Under each side of a sample basket that slides out of a deep-sea vehicle lies a plastic slide, 55 mm wide, and this part supports it between two cross beams. The beams are 40 mm high with their facing sides 640 mm apart, and the slide rests level with their tops. Five M8 bolts come down through slide and part at 30, 180, 320, 460 and 610 mm from the front beam, 15 mm in from the slide's outboard edge. With the loaded basket fully out, its rail levers upwards with 0.72 kN at 215 mm from the front beam. Two are needed a year, for sea water at 600 bar.

A length of 6061 box section, 50 x 40 x 6 mm, is welded between the beams. Its 40 mm height brings its top level with theirs, so the slide lies flat along its length once the welds at both ends are dressed flush on top. Its outboard side is flush with the slide's.

The upward load gives 720 N x 215 x 425 / 640 = 103 N m. Through a bolt hole the section has about 7,400 mm³, so it sees 14 MPa, well under the 110 MPa or so of metal beside a weld.

The five holes are 14 mm, not 9 mm. Each takes a welded sleeve, so that tightening a bolt doesn't draw the hollow section's walls together. They lie 10 mm outboard of the middle, on the slide's bolt line, which leaves 2 mm between hole and side wall.

Two 12 mm flood holes pass through the sides, 70 mm from each end, clear of slide and bolts.

The part in build123d (millimetres):

```python
"""Slide bearer. The front beam's facing side lies at x = -1045, +y points outboard from the section's middle, and z = 0 is at mid-height."""

from build123d import *

SLEEVE = {8: (14, 2.5), 12: (20, 3), 20: (30, 4)}  # tube and wall of the sleeve that keeps a bolt from crushing a box section; its welds are dressed flush
PAD = [(-20, 0), (20, 0)]  # the two M8 holes of every instrument
RUNNER_Y = 845
FLOOR_BEAM = (80, 40, 6)
BEARER = (50, 40, 6)
SLED_POST_X = (-1085, -365, 773)
SLED_BOLT_X = ((-960, -480), (946, 1200))
SLED_BOLT_Y = 865
FLOOD_D, FLOOD_END = 12, 70  # every tube floods at depth
FLOOR_X = (-320, 1150)
BEARER_Y = (780, 130)
BEARER_X = [(a + FLOOR_BEAM[0] / 2, b - FLOOR_BEAM[0] / 2) for a, b in zip(SLED_POST_X, SLED_POST_X[1:])] + [(SLED_POST_X[2] + FLOOR_BEAM[0] / 2, FLOOR_X[1])]
SLIDE_X = -1125
SLIDE_Y = 750
SLIDE_SCREW_X = (110, 260, 400, 540, 690)
SLIDE_SCREW_Y = 40
TOP_RAIL_Y = 410
MID_X = 235  # lift point, upright thrusters and recesses
DVL_Y, ALTIMETER_Y, AFT_CAMERA_Y = 170, -470, 560
STOCK_BLOCK = (127, 304.8)  # a stock block of syntactic foam is 127 x 304.8 x 304.8
STACKS = {"end": 5, "middle": 6}  # blocks along x
ROD_GAP = 30
WAIST_X = [MID_X + s * (STACKS["middle"] * STOCK_BLOCK[0] / 2 + ROD_GAP) for s in (-1, 1)]
LIFT_RODS = [(sx * (WAIST_X[1] - MID_X - ROD_GAP / 2), sy * TOP_RAIL_Y) for sx in (-1, 1) for sy in (-1, 1)]
FLASHER_Y, HYDROPHONE_Y = -560, -680
HULL_D = 300
HULL_Y = 225
STRAP_D = 12
STRAP_R = (HULL_D + STRAP_D) / 2
STRAP_Y = [a * HULL_Y + b * STRAP_R for a in (-1, 1) for b in (-1, 1)]
BOLT_HOLES = {
    "Bow sled rail": (12, "Sled sleeve", [(x, SLED_BOLT_Y - RUNNER_Y) for x in SLED_BOLT_X[0]]),
    "Stern sled rail": (12, "Sled sleeve", [(x, SLED_BOLT_Y - RUNNER_Y) for x in SLED_BOLT_X[1]]),
    "Slide bearer": (8, "Bearer sleeve", [(SLIDE_X + x, SLIDE_Y + SLIDE_SCREW_Y - BEARER_Y[0]) for x in SLIDE_SCREW_X]),
    "Bow rail": (12, "Rail sleeve", [(x, 0) for x in SLED_BOLT_X[0]]),
    "Stern rail": (12, "Rail sleeve", [(x, 0) for x in SLED_BOLT_X[1]]),
    "Saddle beam": (12, "Rail sleeve", [(y, 0) for y in STRAP_Y]),
    "Stern beam": (8, "Beam sleeve", [(y + x, 0) for y in (DVL_Y, ALTIMETER_Y) for x, _ in PAD] + [(AFT_CAMERA_Y, x) for x, _ in PAD]),
    "Top rail": (20, "Lift sleeve", [(MID_X + x, 0) for x, y in LIFT_RODS if y > 0]),
    "Lamp bar": (8, "Bar sleeve", [(y + x, 0) for y in (FLASHER_Y, HYDROPHONE_Y, 0) for x, _ in PAD]),
}
DOWN = (Align.CENTER, Align.CENTER, Align.MAX)
ALONG = (Align.MIN, Align.CENTER, Align.CENTER)


def drill(spots, d, on=Plane.XY, depth=None):
    """Holes square to a plane: right through, or flat-bottomed and depth deep."""
    with Locations(*[on * Pos(*s) for s in spots]):
        Cylinder(d / 2, depth or 4000, align=DOWN if depth else Align.CENTER, mode=Mode.SUBTRACT)


def box_section(section, start, end, bolts=None, flood=Plane.XY):
    """A length of box section along x, with its flood holes and the upright holes for its sleeves."""
    w, h, wall = section
    with Locations((start, 0, 0)):
        Box(end - start, w, h, align=ALONG)
        Box(end - start, w - 2 * wall, h - 2 * wall, align=ALONG, mode=Mode.SUBTRACT)
    drill([(start + FLOOD_END, 0), (end - FLOOD_END, 0)], FLOOD_D, flood)
    if bolts:
        drill(bolts[2], SLEEVE[bolts[0]][0])


with BuildPart() as bearer:
    box_section(BEARER, *BEARER_X[0], BOLT_HOLES["Slide bearer"], Plane.XZ)

result = bearer.part
```
